A detector that reads down to 1e-13 A needs an earthed screen against two live leads beside it, one at 881 V and 2.76 MHz, the other at -3 kV. On the probe's axis stands an earthed 12.7 mm tube, with a 9 mm window at 133.5 mm above the flange floor and a 7 mm one at 44.5 mm, both facing an electron multiplier 9 mm deep and 8 mm wide, centred 11.5 mm from the axis. The multiplier's 3.2 mm terminal, at -3 kV, points away from the tube at 122.5 mm; two M3 pads at 54.5 and 64.5 mm, 4.8 mm to one side of its centre, are where a bracket clamps it; and an earthed plate lies across the top at 137 mm. The screen goes on after the multiplier, in high vacuum with bakes at 200 °C, at 300 a year.

The multiplier is already in place, so the screen is a channel, open toward the tube, that slides on from behind. Apart from the clamping at the pads it carries only its own 15 g, so 0.46 mm 304L sheet is enough, laser-cut and bent twice.

Its sides are 9.6 mm apart inside. One lies flat on the pads, where the bracket's screws clamp and earth it through two 3.4 mm holes. The edges stop 4.25 mm short of the probe's centre plane, about 0.06 mm from the tube, so tube and channel close round both windows. A shorter side would leave a slit toward the live leads.

It runs from 25 mm, well below the lower window, to 136.7 mm, 0.3 mm under the top plate. The back stands 1.5 mm behind the multiplier's body. A 6.6 mm hole there leaves 1.7 mm all round the 3 kV terminal.

The part in build123d (millimetres):

```python
"""Multiplier cover. An earthed channel whose edges close on the shield: it screens the collector and both windows from the RF and bias leads."""

from types import SimpleNamespace as Sizes
from build123d import *

M3 = Sizes(d=3, pitch=0.5, clear=3.4, head=5.5, key=2.5, flats=5.5, nut=2.4, button=(5.7, 1.65, 2))
FRONT = -90
POST_L = 137
BIAS_ANGLE = 180
MULTIPLIER = Sizes(w=9, t=8, h=90, r=11.5, rise=1.5, funnel=5, mouth=5, terminal=16, stud=3.2, lug=4, screws=(6, 16), pad=(5.5, 0.8))
COVER_T, COVER_BEND, COVER_Z, COVER_TOP, COVER_BACK, COVER_EDGE, COVER_HOLE = 0.46, 0.5, 25, 136.7, 17.5, 4.25, 6.6
MULTIPLIER_Z = POST_L + MULTIPLIER.rise - MULTIPLIER.h
FUNNEL_Z, BIAS_Z = (MULTIPLIER_Z + MULTIPLIER.h - drop for drop in (MULTIPLIER.funnel, MULTIPLIER.terminal))
PAD_Y = MULTIPLIER.t / 2 + MULTIPLIER.pad[1]
BRACKET_Y = PAD_Y + COVER_T
BRACKET_SCREW_ZS = [MULTIPLIER_Z + z for z in MULTIPLIER.screws]
DOWN = (Align.CENTER, Align.CENTER, Align.MAX)


def upright(r, angle, z):
    """A place off the axis, with its x pointing outward."""
    return Rot(Z=angle) * Pos(r, 0, z)


def radial(r, angle, z):
    """A place off the axis, with its z pointing outward."""
    return upright(r, angle, z) * Rot(Y=90)


def holes(places, d, depth=None):
    """Holes in the piece being built, down the z of each place; through if no depth is given."""
    with Locations(*places):
        if depth:
            Cylinder(d / 2, depth, align=DOWN, mode=Mode.SUBTRACT)
        else:
            Hole(d / 2)


with BuildPart() as cover:
    with BuildSketch(Plane.XY.offset(COVER_Z)):
        RectangleRounded(2 * (COVER_BACK + COVER_T), 2 * BRACKET_Y, COVER_BEND + COVER_T)
        RectangleRounded(2 * COVER_BACK, 2 * PAD_Y, COVER_BEND, mode=Mode.SUBTRACT)
        split(bisect_by=Plane.YZ.offset(-COVER_EDGE), keep=Keep.BOTTOM)
    extrude(amount=COVER_TOP - COVER_Z)
    holes([radial(0, BIAS_ANGLE, BIAS_Z)], COVER_HOLE)
    holes([Pos(X=-MULTIPLIER.r) * radial(BRACKET_Y, FRONT, z) for z in BRACKET_SCREW_ZS], M3.clear, BRACKET_Y)

result = cover.part
```
